A small motor sits in an open-ended cradle on a gearbox. This part keeps it pushed home and comes off by hand. Distances are from the motor's rear face, along its axis.
- Motor: 18 g, 15 mm across its two flats. Its rear edge is rounded to 2.5 mm. The rear face carries a round boss, 10 mm across and 2.3 high.
- Cradle: two hooks, one beyond each flat. Each is 4.6 mm wide and 2.8 mm long at its foot. It stands from 8.7 to 10.9 mm off the motor's axis, and its catching face is 20.3 mm ahead of the rear face. The hook's head reaches 1.2 mm farther ahead, with 1.1 mm of room beneath it.
- Leads are soldered to tags over one flat, 5.8 mm to each side of the axis and 3.2 mm ahead of the rear face. One lead, 1.1 mm thick, crosses the flat beneath this part. They must stay free.
- Load: 1.4 N along the axis when the robot hits a wall.
- Dry, indoors; 12,000 a year.

A part that stretches over two hooks and then keeps pulling can be one elastic moulding, without screws. I use TPU.

It is a U, 0.8 mm thick. Its legs run 8.7 mm from the axis, level with the feet of the hooks. The closed end widens to a ring of 15.4 mm round the motor's boss, with a 10.2 mm hole, so the strap cannot slide sideways.

The legs are 8 mm wide, which leaves the solder points at 5.8 mm uncovered. At the hooks each leg widens to an 11 mm paddle with a window 6 mm wide. The paddle's extra width makes up for half of the material that the window removes, and gives fingers something to pull.

Each window's edge lies 1.0 mm short of its hook's catching face. A mere 0.4 mm does not keep the legs stretched: the bends stand off the motor's rounded edge, and the pull only draws them in. From the motor's axis to the window's edge, the middle of the strap's thickness then measures 4.7 + 6.9 + 15.9 = 27.5 mm. The taut way round the motor to the hook is 5.0 + 4.3 + 18.1 = 27.4 mm. That leaves only the slight stiffness of the bends to press the motor home, which I can't count on against 1.4 N.

With each edge 1.0 mm short, the strap measures 4.7 + 6.9 + 15.3 = 26.9 mm. The legs then stay stretched by 27.4 - 26.9 = 0.5 mm, or 2%. In a soft TPU of 25 MPa that is 0.5 MPa. On the 4 mm² left beside each window it gives 2 N a leg, or about 4 N in all. A taut leg would press on the lead beneath it, so I ask the leads' designer to lay that lead over the strap instead, with 2 mm of slack, so that the strap still comes off beneath it. How well TPU keeps that pull over the years is to be tested.

The part in build123d (millimetres):

```python
"""Motor strap, in the gearbox's coordinates: x runs along the motor's axis, the motor's rear face lies at x = 50.8 with the hooks at smaller x, and the flats face +z and -z."""

import math
from build123d import *

FROM_LEFT = (Align.MIN, Align.CENTER)
DRAFT = 0.6
BOX_H = 22.5
MOTOR_X = 25.8
CRADLE_FLAT = 8.7
MOTOR_PLAY = 0.1
HOOK_X = 30.5
CAN_L = 20
CAP_L = 5
REAR_BOSS_D = 10
MOTOR_END = MOTOR_X + CAN_L + CAP_L
STRAP_T, STRAP_W, STRAP_BEND_R, STRAP_RING_D = 0.8, 8, 4, 15.4
STRAP_STRETCH = 1.0  # each window's edge lies this far short of its hook's catching face; the bends take up half of it as they draw in
PADDLE_X, PADDLE_L, PADDLE_W, WINDOW_L, WINDOW_W = 28.2, 9.8, 11, 5.3, 6


def tan(degrees):
    return math.tan(math.radians(degrees))


def strap_profile(offset, start=PADDLE_X):
    """The U of the strap's inside, grown by offset, in the gearbox's x and z. Its legs open by the draft."""
    bend_x, end, half = MOTOR_END - STRAP_BEND_R, MOTOR_END + offset, CRADLE_FLAT + offset
    mouth = half + (bend_x - start) * tan(DRAFT)
    with BuildSketch(Plane.XZ) as profile:
        Polygon((start, -mouth), (end, -half + (end - bend_x) * tan(DRAFT)), (end, half - (end - bend_x) * tan(DRAFT)), (start, mouth), align=None)
        fillet(profile.vertices().group_by(Axis.X)[-1], STRAP_BEND_R + offset)
    return profile.sketch


with BuildPart() as outline:
    with BuildSketch(Plane.YZ.offset(MOTOR_END + STRAP_T)):
        Circle(STRAP_RING_D / 2)
        Rectangle(STRAP_W, BOX_H)
        Circle(REAR_BOSS_D / 2 + MOTOR_PLAY, mode=Mode.SUBTRACT)
    extrude(amount=PADDLE_X + PADDLE_L - MOTOR_END - STRAP_T)
    with BuildSketch() as paddle:
        with Locations((PADDLE_X, 0)):
            Rectangle(PADDLE_L, PADDLE_W, align=FROM_LEFT)
        fillet(paddle.vertices(), 1)
        with Locations((HOOK_X + STRAP_STRETCH, 0)):
            Rectangle(WINDOW_L - STRAP_STRETCH, WINDOW_W, align=FROM_LEFT, mode=Mode.SUBTRACT)
    extrude(amount=BOX_H / 2, both=True)
with BuildPart() as strap:
    extrude(strap_profile(STRAP_T), amount=STRAP_RING_D, both=True)
    extrude(strap_profile(0), amount=STRAP_RING_D, both=True, mode=Mode.SUBTRACT)
    add(outline.part, mode=Mode.INTERSECT)

result = strap.part
```
